A flat base is needed for the optics of a microplate reader. It is also the roof of the dark chamber below.

Coordinates (right, back) in mm, from the fluorescence beam.

- Beams: 15 mm clear at (0, 0), 10 mm at (0, 32).
- Chamber: sides 271 apart, lined with 3 mm foam to be squeezed to 2. Its two walls take M4 screws at (±115, -89.5) and (±115, 221.5).
- Read head, M3 from below: (±25, -33), (±25, 41).
- Monochromator, open underneath, M3 from below: (38, 97), (128, 155), (38, 209), (-20, 191).
- Heater below, M3: (±80, -60), (±80, 80).
- Circuit board above, M3: (-128 and -38; 105, 188 and 255).
- Lead grommets, 16 mm: (10, 243), (-15, 243), (-15, 107).
- Rear panel at 261 back, with M3 screws at ±100.
- Load: about 3.5 kg. The beams must stay aligned.
- 1,000 a year.

The read head and the monochromator stand on this plate, so it must be flat and stiff. I choose 6 mm aluminium 6061-T6. The outline and large holes are laser cut, the small holes are drilled in a jig and tapped where needed, and it is anodised black for the chamber.

The walls carry it 311 mm apart. If the whole 35 N stood midway, it would sag by 35 x 311³ / (48 x 69,000 x 4,806) = 0.07 mm. At 3 mm thickness it would be eight times as much.

The plate is 267 mm wide, which squeezes the foam at each side to 2 mm. It is 354 mm long and runs on past the chamber's rear wall to the rear panel. Two M3 threads in its rear edge hold that panel, with 1.5 mm of metal above and below them.

The deck is also the monochromator's floor, which saves a cover there. Head and monochromator are screwed from below through 3.4 mm holes. Heater and board have threads in the deck itself.

The model, in OpenSCAD:

```openscad
// Deck. x runs to the right, y to the back, z up from the underside.
// The origin lies 65 mm behind the fluorescence beam.

$fn = 96;
eps = 0.01;

PITCH_3 = 0.5;
CLEAR_3 = 3.4;
CLEAR_4 = 4.5;
SEAM = -160;
PANEL_Y = 196;
SHEET = 1.5;
INNER_W = 267;
WALL_T = 8;
FRONT_WALL_Y = SEAM + SHEET;
REAR_WALL_Y = 152.5;
DECK_T = 6;
WALL_YS = [FRONT_WALL_Y + WALL_T / 2, REAR_WALL_Y + WALL_T / 2];
WALL_HEAD_XS = [-115, 115];
HEATER_Y = -55;
HEATER_HOLES = [for (x = [-80, 80], y = [-70, 70]) [x, HEATER_Y + y]];
GROMMETS = [[10, 178], [-15, 178]];
HEATER_DUCT = [-15, 42];
AXIS_Y = -65;
ABS_Y = 32;
HEAD_HOLES = [for (x = [-25, 25], y = [-33, 41]) [x, y]];
BEAM_D = 15;
GRATING_AT = [66, 116];
MONO_HOLES = [[-28, -84], [62, -26], [-28, 28], [-86, 10]];
PANEL_HIGH = [for (x = [-100, 100]) [x, DECK_T / 2]];
BOARD_AT = [-83, 115];
BOARD_HOLES = [for (x = [-45, 45], y = [-75, 8, 75]) [x, y]];

HEAD_FEET = [for (p = HEAD_HOLES) [p.x, AXIS_Y + p.y]];
MONO_FEET = [for (p = MONO_HOLES) GRATING_AT + p];
BOARD_FEET = [for (p = BOARD_HOLES) BOARD_AT + p];
DECK_HOLES = [for (x = WALL_HEAD_XS, y = WALL_YS) [x, y]];

// Holes through the deck.
module holes(d, points) {
    for (p = points)
        translate([p.x, p.y, -eps])
            cylinder(d = d, h = DECK_T + 2 * eps);
}

// Blind threads along -y, drilled two pitches deeper.
module tapped(d, depth, pitch) {
    translate([0, eps, 0])
        rotate([90, 0, 0]) {
            cylinder(d = d, h = depth + eps);
            cylinder(d = d - pitch, h = depth + 2 * pitch + eps);
        }
}

difference() {
    translate([-INNER_W / 2, FRONT_WALL_Y + 0.5, 0])
        cube([INNER_W, PANEL_Y - FRONT_WALL_Y - 0.5, DECK_T]);

    holes(BEAM_D, [[0, AXIS_Y]]);
    holes(10, [[0, AXIS_Y + ABS_Y]]);
    holes(16, concat(GROMMETS, [HEATER_DUCT]));
    holes(CLEAR_4, DECK_HOLES);
    holes(CLEAR_3, concat(HEAD_FEET, MONO_FEET));
    holes(3, concat(HEATER_HOLES, BOARD_FEET));

    for (p = PANEL_HIGH)
        translate([p[0], PANEL_Y, p[1]])
            tapped(3, 8, PITCH_3);
}
```
